- Needed: 3,000 a year, for a robot car with a tilting solar panel.
- The part is the upright at the panel's undriven end; it carries a fixed pivot.
- Measure from the tilt axis. An M3 screw lies on it and clamps a 7 mm bush to the inner face.
- Platform: top face 34 below the axis, 3 thick, with slots 7.25 × 3.25 at 19 pitch and a 3.4 hole midway. An M3 × 10 screw comes up through that hole.
- The panel's carrier passes over the part. Its flat underside stays 18 from the axis while it tilts 60° each way from level.
- Loads: 0.6 N of weight and 26 N mm of pivot friction.
- Dry use, some sun; pupils take it apart.

The loads are tiny: friction tries to rock the foot about its corner, 15 mm from the foot screw, and a pull of only 26 / 15 = 1.7 N in that screw holds it down. The swinging carrier decides the shape.

A square top on this 30 mm wide plate, 14 mm above the axis, would have corners 20.5 mm from the axis and foul the carrier at 18. Rounding both corners to 14 mm keeps the whole head within 15 mm, so at least 3 mm stays clear at every tilt.

I laser-cut it from 3 mm acrylic. The pivot needs only a 3.4 mm hole, because the bush is clamped against the face and does not turn in the plate.

The foot has two 7 mm tabs, 2.75 mm long, so they don't come through the platform. Between them a T-slot traps an M3 nut behind 3 mm of acrylic, and a pupil can release the cheek with one screw.

The part in CadQuery (millimetres):

```python
"""Panel idle cheek."""

import cadquery as cq

SHEET = 3  # extruded acrylic to ISO 7823-2, 2.85 to 3.15 thick
M3_CLEAR = 3.4
M3 = 3
SLOT_PLAY = 0.25
TAB_LEAD_IN = 0.6
NUT_SLOT = (5.7, 2.6)  # takes an ISO 4032 M3 nut
NUT_WEB = 3  # acrylic between a plate's edge and its trapped nut
SCREW_REACH = 4.8
LOWER_DECK_Z, DECK_GAP = 15, 40
FLOOR = LOWER_DECK_Z + SHEET
UPPER_DECK_Z = FLOOR + DECK_GAP
DECK = UPPER_DECK_Z + SHEET
CHEEK_TAB = 7
CHEEK_TAB_PITCH = 19
POST_L = 62
PANEL_Z = 160
PLATFORM_Z = DECK + POST_L
PANEL_DROP, PANEL_CHEEK_TOP, PANEL_CHEEK_W = PANEL_Z - PLATFORM_Z - SHEET, 14, 30


def add_tabs_and_nut_slot(plate, edge, tab, pitch, web, reach, nut=NUT_SLOT):
    """Two tabs stand out of an edge; between them a T-slot leads a screw to a trapped nut."""
    at_edge = cq.Workplane("XY", origin=(*edge, 0))
    tabs = (
        at_edge.pushPoints([(-pitch / 2, 0), (pitch / 2, 0)])
        .rect(tab, 2 * (SHEET - SLOT_PLAY))
        .extrude(SHEET)
        .edges("|Z")
        .chamfer(TAB_LEAD_IN)
    )
    screw_slot = at_edge.rect(M3 + SLOT_PLAY, 2 * reach).extrude(SHEET)
    nut_slot = at_edge.center(0, web + nut[1] / 2).rect(*nut).extrude(SHEET)
    return plate.union(tabs).cut(screw_slot).cut(nut_slot)


width = PANEL_CHEEK_W
drop = PANEL_DROP
top = PANEL_CHEEK_TOP
corner = PANEL_CHEEK_TOP

plate = (
    cq.Workplane("XY", origin=(0, -drop, 0))
    .box(width, top + drop, SHEET, centered=(True, False, False))
    .edges("|Z and >Y")
    .fillet(corner)
)
plate = add_tabs_and_nut_slot(
    plate, (0, -drop), CHEEK_TAB, CHEEK_TAB_PITCH, NUT_WEB, NUT_WEB + SCREW_REACH
)
plate = plate.faces(">Z").workplane(origin=(0, 0, 0)).hole(M3_CLEAR)

result = plate
```
